- One sheet of a servo motor's rotor core, which carries the magnets and passes their torque to the shaft. A hundred sheets make a 50 mm core.
- Shaft: 17.95 mm seat, bonded, with one lengthwise groove 4.97 mm wide whose floor is 7.9 mm from the axis.
- Magnets: eight arcs, 34° wide and 3 mm thick, inner radius 17.25 mm, 0.05 mm of glue beneath. They alternate in polarity and must be evenly spaced, with the middle of one over the shaft's groove: the magnet for the position sensors is set on the same shaft to match.
- Torque: 3.8 N m at peak, which must still reach the shaft if a bond fails.
- Speed 3000 rpm; low mass is welcome.
- 2,000,000 a year.

At this quantity each sheet is one stroke of a progressive die, in coated M400-50A, 0.5 mm thick.

The core is 34.4 mm across under the magnets. Between neighbouring magnets 3.3 mm is free, and a rib 3 mm wide fills it with 0.15 mm to spare on each side. The ribs space the magnets during bonding and push them round should the glue let go. They rise only 1.2 mm, because taller iron would lead flux from one magnet straight to the next.

The 18 mm bore slides onto the seat. A tab 4.8 mm wide reaches into the shaft's groove and stops 0.2 mm above its floor. It lies midway between two ribs, which brings the middle of a magnet over the groove. If the bond fails, a hundred tabs share 3.8 N m at about 2 MPa of shear.

Eight 3 mm holes take some 20 g out of the core. Each lies under the middle of a magnet, where the flux divides and little runs round the ring.

CAD program (CadQuery, mm):

```python
"""Rotor lamination."""

import cadquery as cq

SHEET = 0.5
BOND = 0.05
STATOR_BORE = 42
POLES = 8
AIR_GAP = 0.5
BAND_T = 0.2
MAGNET_T = 3
BAND_OD = STATOR_BORE - 2 * AIR_GAP
MAGNET_R = BAND_OD / 2 - BAND_T - BOND
CORE_R = MAGNET_R - MAGNET_T - BOND
CORE_BORE, CORE_RIB_W, CORE_RIB_H, CORE_HOLE, CORE_HOLE_R = 18, 3, 1.2, 3, 12.5
TAB_W = 4.8
TAB_R = 8.1


lamination = (
    cq.Workplane("XY")
    .circle(CORE_R)
    .circle(CORE_BORE / 2)
    .polarArray(CORE_HOLE_R, 0, 360, POLES)
    .circle(CORE_HOLE / 2)
    .extrude(SHEET)
)

# ribs space the magnets and take their torque
ribs = (
    cq.Workplane("XY")
    .polarArray(CORE_R, 180 / POLES, 360, POLES)
    .rect(2 * CORE_RIB_H, CORE_RIB_W)
    .extrude(SHEET)
    .edges("|Z")
    .fillet(0.3)
)

# the tab keys the sheet to the shaft
tab = (
    cq.Workplane("XY")
    .box(2, TAB_W, SHEET, centered=(False, True, False))
    .edges("|Z")
    .fillet(0.3)
    .translate((TAB_R, 0, 0))
)

result = lamination.union(ribs).union(tab)
```
